- One of two equal discs in a welding positioner's reducer. 400 a year.
- It rolls inside 30 fixed pins, 12 mm in diameter, on a 206 mm circle, and steps by one pin for each crank turn.
- Three cranks on a 63 mm radius, 120° apart, move it round with 2 mm throw. Their needle cages are 18 mm wide and 40 mm over the needles.
- Three posts, 42 mm in diameter, turn with the cranks' centres and pass through midway between the cranks on the same radius. A 65.4 mm tube passes through the centre.
- Both discs share 37 mm of axial room.
- Torque per disc: 785 N m lasting, 1,225 N m peak. Play at the flanks and needles: a few thousandths of a millimetre.
- Grease. The shop has no profile grinder.

Thirty pins and a step of one give 29 lobes. The busiest flank takes about 4 × 785 / (30 × 0.058) = 1.8 kN on a narrow line, and needles roll straight on the crank holes. Both need a hard skin, so the disc is milled from 16MnCr5, carburised to 60 HRC and press-quenched.

Quenching moves the shape by more than the play allows. Faces and crank holes are ground afterwards, the holes to 40.004 mm. The lobes are ground last, by an outside firm, from those holes. Six 6.6 mm holes take clamping screws.

The other openings follow the throw. A post needs 42 + 4 = 46 mm and gets 47. The tube needs 69.4 mm and gets 70.

At 18.3 mm thick, two discs leave 0.4 mm of the axial room free. The thinnest web, between post hole and centre bore, is 4.5 mm.

The model, in CadQuery:

```python
"""Cycloid disc. The second disc is the same piece, turned over."""

from math import cos, hypot, pi, radians, sin
import cadquery as cq

CLEARANCE = {5: 5.5, 6: 6.6, 8: 9, 10: 11, 12: 14, 20: 22}


def polar(r, angle):
    return r * cos(radians(angle)), r * sin(radians(angle))


def circle_of(r, angles):
    return [polar(r, a) for a in angles]


PINS, PIN_CIRCLE_R, PIN_D, THROW = 30, 103, 12, 2
LOBES, FLANK_PLAY, NEEDLE_PLAY = PINS - 1, 0.002, 0.004  # pins and needles are picked by grade to leave these
CRANK_R, CRANK_ANGLES, POST_ANGLES = 63, (90, 210, 330), (30, 150, 270)
CRANKS, POSTS = circle_of(CRANK_R, CRANK_ANGLES), circle_of(CRANK_R, POST_ANGLES)
POST_HOLE_D = 47
DISC_BORE = 70
DISC_T = 18.3
NEEDLE_CAGE = (30, 40, 18)  # C 30 kN against 6.7 kN at the load torque: 7000 h with the motor at 1500 rpm
RACE_BORE = NEEDLE_CAGE[1] + NEEDLE_PLAY  # the discs' ground crank holes are the needles' outer races
DISC_CLAMP_HOLES = circle_of(82, range(0, 360, 60))


def lead_in(body, d, size=0.5):
    rims = body.edges("%CIRCLE").filter(lambda e: abs(e.radius() - d / 2) < 0.001)
    return rims.chamfer(size)


def repeated(edge, count):
    axis = cq.Vector(0, 0, 0), cq.Vector(0, 0, 1)
    return cq.Wire.assembleEdges([edge.rotate(*axis, 360 * k / count) for k in range(count)])


def cycloid(t, offset):
    """The point that lies offset inside the path of a pin's centre round the disc; a root is at t = 0."""
    x, y = PIN_CIRCLE_R * cos(t) - THROW * cos(PINS * t), PIN_CIRCLE_R * sin(t) - THROW * sin(PINS * t)
    nx, ny = PIN_CIRCLE_R * cos(t) - THROW * PINS * cos(PINS * t), PIN_CIRCLE_R * sin(t) - THROW * PINS * sin(PINS * t)
    return x - offset * nx / hypot(nx, ny), y - offset * ny / hypot(nx, ny)


flank = [cycloid(2 * pi / LOBES * (k / 32 - 0.5), PIN_D / 2 + FLANK_PLAY) for k in range(33)]
lobe = cq.Edge.makeSpline([cq.Vector(x, y, -DISC_T / 2) for x, y in flank])

disc = (
    cq.Workplane("XY")
    .add(repeated(lobe, LOBES))
    .toPending()
    .extrude(DISC_T)
    .faces(">Z")
    .workplane(origin=(0, 0, 0))
    .hole(DISC_BORE)
    .pushPoints(POSTS)
    .hole(POST_HOLE_D)
    .pushPoints(CRANKS)
    .hole(RACE_BORE)
    .pushPoints(DISC_CLAMP_HOLES)
    .hole(CLEARANCE[6])
)
disc = lead_in(disc, RACE_BORE)

result = disc
```
